On a robot's low side plate, two screw heads stand up at the front corner, where a ball, a cable or a hand can catch on them. They need a smooth cover that the same screws hold.
- Datum: midway between the screws, on the plate's top; x along their line, y rearward.
- Screws: M4 x 20 cap screws at x = 13 and -13. They pass the 6 mm plate into threads 13 mm deep below it, and must come out without removing anything else.
- The cover may not overhang the plate. Its front edge lies at y = -12. Its left edge runs from (-42, -12) to (10, 78), its right edge from (26, -12) to (76, 94).
- Indoor use, light knocks.
- One a year.

With one piece a year and a rounded hollow shape, nylon powder printing fits: it needs no tool and no support under the roof.

The cover is a dome on an oblong of 54 x 40 mm, 20 mm high. Its upper edge is rounded at 16 mm, so things slide off. The oblong ends flush with the plate's front edge and stays inside both slanted ones.

The shell is 2 mm thick and open below. Two solid columns, 18 mm across, stand round the screws and carry their clamping force straight to the plate. Each has an 8 mm well from the top, so the 7 mm head sinks in and a key still reaches it. The floor under the head is 4 mm thick, which leaves 20 - 4 - 6 = 10 mm of screw in the 13 mm thread.

CAD program (CadQuery, mm):

```python
"""Wing cover. A hollow dome, held by the two screws that pass the side plate.

The origin is the middle of the oblong, on the plate's top; the brief's datum, midway between the screws, lies at (-1, -8).
GUARD_AT (that datum) and DOME_AT (the origin) are places on the robot."""

import math
import cadquery as cq

CLEAR = {3: 3.4, 4: 4.5, 5: 5.5, 6: 6.6}
GUARD_AT = (248, -138)
GUARD_PITCH = 26
DOME_AT, DOME_SIZE, DOME_WALL, DOME_FOOT = (249, -130), (54, 40, 20), 2, 4


def polar(angle, r, across=0.0):
    c, s = math.cos(math.radians(angle)), math.sin(math.radians(angle))
    return r * c - across * s, r * s + across * c


def pair(at, pitch, angle=0):
    dx, dy = polar(angle, pitch / 2)
    return [(at[0] + dx, at[1] + dy), (at[0] - dx, at[1] - dy)]


GUARD_SCREWS = pair(GUARD_AT, GUARD_PITCH)


def bore(body, d, depth, *places):
    """A flat-bottomed hole down from each place."""
    return body.cut(cq.Workplane("XY").pushPoints(places).circle(d / 2).extrude(-depth))


def dome(length, width, high):
    return (
        cq.Workplane("XY")
        .slot2D(length, width)
        .extrude(high)
        .faces(">Z")
        .edges()
        .fillet(high - 4)
    )


length, width, high = DOME_SIZE
screws = [(x - DOME_AT[0], y - DOME_AT[1], high) for x, y in GUARD_SCREWS]
hollow = dome(length - 2 * DOME_WALL, width - 2 * DOME_WALL, high - DOME_WALL)
hollow = bore(hollow, 18, high, *screws)
cover = (
    dome(*DOME_SIZE)
    .cut(hollow)
    .pushPoints(screws)
    .cboreHole(CLEAR[4], 8, high - DOME_FOOT)
)

result = cover
```
